For sampling and emptying, an oil-filled transformer tank needs a threaded outlet low on one end wall. This part provides it.

The wall is 2.5 mm steel sheet with a 28.3 mm hole, whose centre is the datum. The outlet is closed by a standard M22 x 1.5 screw plug, 14 mm long under its collar, on a copper ring 27 mm across and 1.5 thick. That ring needs a flat face square to the thread.

An earth terminal, 20 mm in diameter, stands 31 mm to one side and 7 mm lower. The earth strip bolted to it may cross the edge of your part at 20 mm from the wall, so stay below that, and keep a few millimetres of wall free between the two.

Pressure is slight: 36 kPa on the plug's 380 mm² is 14 N. But the joint must stay oil-tight for decades outdoors, with the oil at up to 100 °C. One per tank, 400 a year.

A 2.5 mm wall would hold less than two turns of an M22 x 1.5 thread, so the thread needs a boss. It is turned from S235 bar, which welds to the tank.

A spigot of 28 mm centres it in the wall's hole and is 2.5 long, so it ends flush inside. The body is 35 mm in diameter, which leaves about 4 mm to the earth terminal for the weld. It stands 18 mm out, 2 below the earth strip.

The thread runs right through. With the ring in place the plug reaches 12.5 mm in, so it tightens on its collar and never bottoms. Round the thread the spigot keeps 3 mm of steel.

The outer edge has a 1.5 mm chamfer. The flat face is then 32 mm across, 2.5 more all round than the copper ring. Face and thread are cut in one chucking, so that the ring is pressed evenly.

The part in build123d (millimetres):

```python
"""Drain boss."""

from build123d import *

SHELL_T = 2.5
DRAIN_D = 35
DRAIN_L = 18
DRAIN_CHAMFER = 1.5
DRAIN_SPIGOT, DRAIN_THREAD = 28, 22  # for a DIN 910 plug M22 x 1.5


def stepped(z, *steps, point=0):
    """Half section of a stepped shaft or bore that begins at z; each step is a diameter and the z where it ends. A drill's point reaches further."""
    points = [(0, z)]
    for d, end in steps:
        points += [(d / 2, points[-1][1]), (d / 2, end)]
    with BuildSketch(Plane.XZ) as section:
        Polygon(*points, (0, points[-1][1] + point), align=None)
    return section.sketch


with BuildPart() as boss:
    revolve(stepped(-SHELL_T, (DRAIN_SPIGOT, 0), (DRAIN_D, DRAIN_L)), Axis.Z)
    chamfer(boss.edges().sort_by(Axis.Z)[-1], DRAIN_CHAMFER)
    Hole(DRAIN_THREAD / 2)

result = boss.part
```
